We want a peristaltic pump's housing, which users pull off the wall with rotor and tube to change the tube.

Datum: wall face and motor axis. On the wall sits a plate, 62.7 x 61.7 mm high and 2.5 mm thick. At top and bottom centre it has 8 mm catches, with barbs 17 to 20 mm out reaching 31.4 mm from the axis. Two screw heads, 21.9 mm from the axis, stand 4.2 mm out, and a round rib of 21.7 mm outer radius stands 6.5 mm out.

The rotor's hub tapers to 9.7 mm and ends 23.7 mm out. Its three rollers, 120° apart, sweep 21.3 mm radius between 7 and 24 mm out. They must close a 4 mm tube with 0.8 mm walls, centred 13 mm out. The gap is 0.7 mm unloaded; at about 10 N, play and flex open it to 0.8 of the two walls, 1.3 mm. The tube goes in from the wall side; its ends lead up, 20 mm either side of the axis, to 6.35 mm threaded fittings.

Pumps are 79 mm apart; a bottle passes 27 mm off the wall. Buffers, ethanol. 4,000 a year.

The track's distance from the rollers is what makes this pump dose, so track and rotor bearing belong in the same piece. It is moulded in polypropylene, which buffers and ethanol don't attack.

The track has a radius of 21.3 + 0.7 = 22.0 mm at the tube's middle. It covers the lower 180°, so one of the three rollers always seals. Towards the wall it is open for winding the tube in.

A short ring under the roof, 9.9 mm in bore, takes the end of the hub. Without it, the slack between cover and base plate would go straight into the 0.7 mm gap.

The box is 67 x 66 x 26 mm, which leaves 12 mm between pumps and 1 mm to the bottle. The front is 2 mm thick and the track's wall about 1.4 mm, to limit sink marks.

Windows of 9 x 3 mm take the catches, and two 6.6 mm holes in the top take the fittings.

The model, in build123d:

```python
"""Pump cover. With rotor, rollers and tube it is a cassette, which pushes on to the motor's shaft and pulls off again."""

from math import copysign
from build123d import *

DRAFT = 1
HEAD, HEAD_DEEP, HEAD_R, HEAD_WALL = (67, 66), 26, 8, 2
LOOP_R = 20
TUBE_D = 4
TUBE_Z = 13
TRACK_R = LOOP_R + TUBE_D / 2
HUB_D = 10
ROOF_Z = HEAD_DEEP - HEAD_WALL
CATCH_W = 8
CATCH_Z = 17
WINDOW_H = 3
PORT_D = 6.6
CUT = Mode.SUBTRACT


def block(x, y, z, mode=Mode.ADD):
    """A box between two limits on each axis."""
    with Locations((sum(x) / 2, sum(y) / 2, sum(z) / 2)):
        Box(abs(x[1] - x[0]), abs(y[1] - y[0]), abs(z[1] - z[0]), mode=mode)


def holes(plane, d, points, reach=8):
    """Round holes that reach to both sides of the plane."""
    with Locations(plane), Locations(*points):
        Cylinder(d / 2, 2 * reach, mode=CUT)


def slab(plane, size, radius, height, points=((0, 0),), taper=0, mode=Mode.ADD):
    """Rounded rectangles, extruded from the plane."""
    with BuildSketch(plane) as plan, Locations(*points):
        RectangleRounded(*size, radius)
    extrude(plan.sketch, abs(height), dir=plane.z_dir * copysign(1, height), taper=taper, mode=mode)


def turned(*profile, mode=Mode.ADD):
    """A profile of (radius, z) or (radius, z, fillet), revolved about z."""
    with BuildSketch(Plane.XZ) as section:
        outline(*profile)
    revolve(section.sketch, Axis.Z, mode=mode)


def outline(*corners):
    """A polygon of (x, y) or (x, y, fillet)."""
    face = Face(Wire.make_polygon([c[:2] for c in corners]))
    for x, y, radius in (c for c in corners if len(c) == 3):
        face = face.fillet_2d(radius, [face.vertices().sort_by_distance((x, y, 0))[0]])
    add(face if face.normal_at().Z > 0 else -face)


def head_form(wall):
    with BuildPart() as form:
        slab(Plane.XY, (HEAD[0] - 2 * wall, HEAD[1] - 2 * wall), HEAD_R - wall, HEAD_DEEP - wall, taper=DRAFT)
        fillet(form.edges().group_by(Axis.Z)[-1], 3 - wall)
    return form.part


with BuildPart() as cover:
    add(head_form(0))
    add(head_form(HEAD_WALL), mode=CUT)
    with BuildPart() as track:  # the rollers close the tube against it
        for radius, taper, mode in ((TRACK_R + 1.5, 0.5, Mode.ADD), (TRACK_R - 0.1, -0.5, CUT)):
            with BuildSketch(Plane.XY.offset(ROOF_Z)), Locations((0, 20)):
                SlotCenterToCenter(40, 2 * radius, 90)
            extrude(amount=5 - ROOF_Z, taper=taper, mode=mode)
        split(bisect_by=Plane.XZ.offset(-12))
    r, mouth = HUB_D / 2, ROOF_Z - 4  # a bearing for the hub keeps the track true to the rotor
    turned((r - 0.05, ROOF_Z), (r - 0.01, mouth + 0.5), (r + 0.4, mouth), (r + 1.3, mouth), (r + 1.4, ROOF_Z))
    holes(Plane.XZ.offset(-HEAD[1] / 2), PORT_D, [(-LOOP_R, TUBE_Z), (LOOP_R, TUBE_Z)], 4)
    for s in (-1, 1):  # windows for the catches
        block((-CATCH_W / 2 - 0.5, CATCH_W / 2 + 0.5), (s * (HEAD[1] / 2 - 4), s * HEAD[1] / 2), (CATCH_Z, CATCH_Z + WINDOW_H), CUT)
    block((1.3 - HEAD[0] / 2, HEAD[0] / 2 - 1.3), (-3, 3), (0, 2.8), CUT)  # room for the mark that the moulding gate leaves on the base plate's edge

result = cover.part
```
